- Three coils of a mains choke stand side by side, each on a different phase. Something must part each pair of neighbours electrically: up to 778 V peak acts between them.
- Datum: the inner face of the core's back, at the middle of the coils' height.
- The coils are 46.4 mm high and 1.6 mm apart. The flanges of their bobbins are 47.4 mm high and leave only 0.6 mm between them.
- From the datum, the space between the coils is 48 mm long and ends at the choke's gap spacer.
- The floor of the choke's well lies 29.5 mm below the datum, and the resin poured in later will stand 27.5 mm above the datum.
- The part is pushed in by hand from above, after the coils are on. It carries no load afterwards.
- The coils run warm.
- Two go into each drive: 40,000 a year.

The resin will insulate the coils, but a bubble or a bulging turn in a gap of 1.6 mm could defeat it. A solid sheet between the phases doesn't depend on how well the resin flows.

The bobbin flanges leave 0.6 mm, so the sheet is 0.5 mm thick. Aramid paper stands well over 10 kV per millimetre, so that thickness is ample for 778 V. It also bears the coils' heat, and is stiff enough to be pushed down between the flanges.

Its length of 47.6 mm fills the 48 mm space with 0.4 mm to spare. Its height of 52 mm takes it 2.8 mm past the coils above and below, so there is no straight path round its edge between their facing sides. The upper edge still ends 1.5 mm under the resin's surface, and the lower one 3.5 mm above the well's floor.

The part is die cut, and its corners of 2 mm radius enter the slot without catching.

The model, in CadQuery:

```python
"""Phase barrier, drawn flat about its own centre.

X runs along the coils from the core's back, Y is the height and Z the thickness.
With the sheet against the core's back, the brief's datum lies at X = -23.8, Y = 0.
"""

import cadquery as cq

STACK = 32
BOBBIN_L = 47.6
BARRIER_SIZE, BARRIER_T = (BOBBIN_L, STACK + 20), 0.5

barrier = cq.Workplane("XY").box(*BARRIER_SIZE, BARRIER_T).edges("|Z").fillet(2)

result = barrier
```
